To float level in both sea and fresh water, the vehicle carries removable weights. We need ten a year. They are threaded onto M6 rods, clamped end to end between nuts, and each rod is then slid into a plastic pipe of 26 mm bore. The operator adds or removes them by hand at the quay.

One weight should change the vehicle's weight in water by about 0.3 kg, so that trim can be set in sensible steps. Five on a rod should take no more than 550 mm of its length. They lie in sea water permanently, must slide in the pipe without catching at its joints, and must not disturb a compass nearby. No load beyond their own weight.

Sea water, a nearby compass and a narrow pipe point to a dense metal that resists rust and does not attract a needle. Stainless steel 316 does this and is turned straight from 25 mm bar, then passivated. It is not proof against standing sea water: between the clamped ends and along the rod it can pit, even when passivated. The weights carry no load, so shallow pits do little harm, but they should be rinsed with fresh water whenever the vehicle is ashore, and weights, rod and nuts looked over each time the trim is changed.

The 25 mm diameter leaves 0.5 mm all round in the pipe. Both ends have a 1 mm chamfer so that they ride over the pipe's joints. The bore is 6.5 mm, an easy slide on an M6 rod. It is drilled from both ends, because 100 mm is more than fifteen diameters deep and a drill from one side would wander.

Length sets the step. At 100 mm the volume is about 45.7 cm³, which weighs 0.365 kg in air and 0.32 kg in sea water. Five take 500 mm of rod.

The model, in build123d:

```python
"""Trim weight."""

from build123d import *

TRIM_D = 25
TRIM_BORE = 6.5
TRIM_L = 100


def spun(profile, axis=Axis.Z, mode=Mode.ADD):
    """Revolves a profile of (radius, length along the axis) about X or Z."""
    corners = [(r, 0, s) if axis == Axis.Z else (s, r, 0) for r, s in profile]
    revolve(Face(Wire.make_polygon(corners)), axis, mode=mode)


with BuildPart() as weight:
    r = TRIM_D / 2
    spun([(TRIM_BORE / 2, 0), (r - 1, 0), (r, 1), (r, TRIM_L - 1), (r - 1, TRIM_L), (TRIM_BORE / 2, TRIM_L)])

result = weight.part
```
